- Job: to stiffen the joint between a pipe pile and the cap plate on it, under a switchgear building.
- Datum: the pile's axis, at the underside of the cap.
- The pile is a pipe of 219 mm outside and 203 mm inside, level with the datum at its top. Two opposite slots, 11 mm wide and 210 mm deep, are open upward and lie in line across the building.
- The cap is 400 mm square and 20 mm thick. Nothing may show beyond its edges.
- A beam runs along the building on the cap. Its web is 50 mm outboard of the axis, so it crosses the hollow of the pipe. It presses with up to 30 kN.
- Weather: -40 to +40 °C, with snow.
- Quantity: 400 a year.

The beam's web crosses the open middle of the pipe, where the cap has nothing under it. One plate that runs through both walls supports the cap there and also outside the pipe. Two separate brackets would leave the hollow open.

It is laser-cut from 10 mm mild steel, a flat outline without folds, and has 0.5 mm of play on each side in the slots. At 210 mm high it stands on the slots' floor with its top against the cap. If the whole 30 kN passed through one section, the shear would be 30,000/(10 x 210) = 14 MPa.

The top edge is 390 mm long and stops 5 mm inside the cap at each end, which leaves a ledge for the weld. The ends slope in to 249 mm at the foot, because the low outer corners would support nothing. There 15 mm still stands out of the pipe on each side for welding.

The part in CadQuery (millimetres):

```python
"""Middle gusset, drawn from its foot up; the datum, at the underside of the cap, is at z = 210."""

import cadquery as cq

PILE_D = 219
CAP = 400
GUSSET_H = 210
GUSSET_T = 10

reach = CAP / 2 - 5

half = [(PILE_D / 2 + 15, 0), (reach, GUSSET_H - 20), (reach, GUSSET_H)]
plate = (
    cq.Workplane("XZ")
    .polyline(half + [(-x, z) for x, z in reversed(half)])
    .close()
    .extrude(GUSSET_T / 2, both=True)
)

result = plate
```
